Between a starter's reel and its toothed driver we want a spring that winds up when the engine stalls at compression, then gives the energy back.

Datum: the reel's floor, on the axis, seen from the driver's side. Around the axis is a hub of 8.5 mm radius, widening above 17 mm height; outside is a wall of 12.5 mm radius, hollowed to 14.6 mm below the driver's hole. The reel holds one end in a slot on its floor, 3.4 mm wide, pointing outward to 19.9 mm and offset 4.2 mm anticlockwise from the radius. The driver has an upright hole, 3.1 mm wide, centred 11.8 mm out and 21° clockwise of the slot's direction, from 20.7 to 24.7 mm height.

The reel turns anticlockwise and leads by up to 75°, where a stop takes over; backward it moves 20°. Aim for at least 2 N m at 75°, and 12,000 cycles. 200,000 a year, greased, up to 85 °C.

Torque over 75° in a ring only 4 mm wide points to a torsion coil of strong wire. Five coils of 2.8 mm wire on a 10.7 mm mean radius give 32 N mm per degree, so 2.4 N m at the stop. The stress is 1,245 MPa with curvature, in oil-tempered SiCr wire of about 1,930 MPa. I estimate some 23,000 full strokes, to be tested.

The coil is wound left-handed, so that the drive tightens it. It starts 0.8 mm clear of the hub, and at 75° about 0.4 mm is left. A pitch of 3 mm leaves 0.2 mm between the coils, room for the extra fifth of a turn at the stop.

The lower leg runs outward along the reel's floor, and the upper one stands up through the full 4 mm of the driver's hole. Both bends have an inside radius of one wire diameter. It is made on a CNC coiler, stress relieved and phosphated.

CAD program (FreeCAD, mm):

```python
"""Damper spring. z is the axis and points to the driver; z = 0 lies 26.7 mm above the reel's floor."""

import math

import FreeCAD as App
import Part
from FreeCAD import Vector

CAM_TOP = -2
REEL_TOP = -13.5
REEL_WALL, GROOVE_W = 2, 11.2
ROPE_Z = REEL_TOP - REEL_WALL - GROOVE_W / 2
WEB_TOP = ROPE_Z - GROOVE_W / 2
WIRE, COIL_R = 2.8, 10.7
COILS, PITCH, LEG_BEND, LOW_LEG = 5, 3, 1.5 * WIRE, 4.6
COIL_Z = WEB_TOP + WIRE / 2 + 0.1
LEG_ROOT = COIL_Z + COILS * PITCH + LEG_BEND


def damper_path():
    """Its two legs, their bends and the first quarter turn of the coil, from the tip of the lower leg, which points outward, to the tip of the upper one, which stands along the axis."""
    out, up, quarter = Vector(1, 0, 0), Vector(0, 0, 1), 1.17  # the bends leave the helix as quarter circles
    along = Vector(0, -2 * math.pi * COIL_R, PITCH).normalize()
    coil_start = Vector(COIL_R, 0, COIL_Z)
    coil_end = coil_start + up * (COILS * PITCH)
    low_root = Vector(COIL_R + LEG_BEND, LEG_BEND, COIL_Z)
    high_root = Vector(COIL_R, -LEG_BEND, LEG_ROOT)
    handle = quarter * math.sqrt(2) * LEG_BEND / 3

    low_leg = Part.LineSegment(low_root + out * LOW_LEG, low_root).toShape()
    low = Part.BezierCurve()
    low.setPoles([low_root, low_root - out * handle, coil_start - along * handle, coil_start])
    turn = Part.makeHelix(PITCH, PITCH / 4, COIL_R, 0, True).translated(Vector(0, 0, COIL_Z)).Edges[0]
    high = Part.BezierCurve()
    high.setPoles([coil_end, coil_end + along * handle, high_root - up * handle, high_root])
    high_leg = Part.LineSegment(high_root, Vector(COIL_R, -LEG_BEND, CAM_TOP)).toShape()
    return low_leg, low.toShape(), turn, high.toShape(), high_leg


def wire_along(path):
    """Round wire swept along one piece of the path."""
    start = path.FirstParameter
    section = Part.Circle(path.valueAt(start), path.tangentAt(start), WIRE / 2).toShape()
    return Part.Wire(path).makePipeShell([Part.Wire(section)], True, True)


low_leg, low_bend, quarter_turn, high_bend, high_leg = (wire_along(path) for path in damper_path())

spring = low_leg.fuse(low_bend)
for k in range(4 * COILS):
    spring = spring.fuse(
        quarter_turn.rotated(Vector(0, 0, 0), Vector(0, 0, 1), -90 * k).translated(Vector(0, 0, k * PITCH / 4))
    )
spring = spring.fuse(high_bend).fuse(high_leg)

result = spring
Part.show(result)
```
